- Holds a thread guide above the cone of thread on a quilting machine's moving head.
- Stands on the flat top of a painted steel arm, 1,445 mm above the floor. Ducts hang at 2,000 mm.
- The cone's axis is 58 mm from the post's. The cone is 58 mm across and its top is 126 mm above the arm.
- Thread pulls off over the top, so the guide should be at least twice as high as the cone's top.
- The guide is a flat steel bar, 16 mm wide, 0.11 kg, fixed across the post's upper end.
- The head accelerates sideways at up to 50 m/s².
- 200 a year.

Twice 126 mm is 252 mm. I make the post 305 mm, 2.4 times the cone's height, which gives the thread room to swing clear as it unwinds. Its top is then at 1,750 mm, well under the ducts.

It is 20 x 20 x 2 mm steel tube, sawn square and welded to the arm below and the guide above, then painted with them. A 20 mm post leaves 58 - 29 - 10 = 19 mm beside the cone.

The tube weighs about 0.32 kg. At 50 m/s² it and the guide put 4.1 N m on its foot, some 6 MPa, so strength is no issue.

The guide bar is as wide as the tube's 16 mm hollow and covers most of it when welded. A 5 mm hole in one side, 12 mm below the top, lets the hot air out.

CAD program (build123d, mm):

```python
"""Thread post."""

from build123d import *

X, Y, Z = Vector(1, 0, 0), Vector(0, 1, 0), Vector(0, 0, 1)
STAY_WALL = 2
STAY_R = 4
THREAD_POST_W = 20
THREAD_POST_L = 305


def pm(value, about=0):
    return (about - value, about + value)


def toward(point, way, across=None):
    """The place at a point whose z points along way."""
    return Plane(origin=point, x_dir=across, z_dir=way).location


def bosses(d, length, way, points, mode=Mode.ADD):
    with Locations(*[toward(p, way) for p in points]):
        Cylinder(d / 2, length, align=(Align.CENTER, Align.CENTER, Align.MIN), mode=mode)


def holes(d, depth, way, points):
    bosses(d, depth, way, points, Mode.SUBTRACT)


def oblong(us, vs, r=0):
    """A rectangle between two pairs of coordinates."""
    with BuildSketch() as face:
        with Locations((sum(us) / 2, sum(vs) / 2)):
            Rectangle(abs(us[1] - us[0]), abs(vs[1] - vs[0]))
        if r:
            fillet(face.vertices(), r)
    return face.sketch


def prism(sketch, way, ends, mode=Mode.ADD):
    """Extrudes a sketch between two coordinates. It is drawn in (y, z) for X, in (x, z) for Y, in (x, y) for Z."""
    plane = Plane.YZ if way == X else Plane.XZ if way == Y else Plane.XY
    extrude(Pos(way * min(ends)) * (plane * sketch), abs(ends[1] - ends[0]), way, mode=mode)


def tube_section(w, h, wall, r):
    with BuildSketch() as face:
        RectangleRounded(w, h, r)
        add(oblong(pm(w / 2 - wall), pm(h / 2 - wall), max(r - wall, 0)), mode=Mode.SUBTRACT)
    return face.sketch


with BuildPart() as post:
    prism(tube_section(THREAD_POST_W, THREAD_POST_W, STAY_WALL, STAY_R), Z, (0, THREAD_POST_L))
    holes(5, STAY_WALL, X, [(-THREAD_POST_W / 2, 0, THREAD_POST_L - 12)])

result = post.part
```
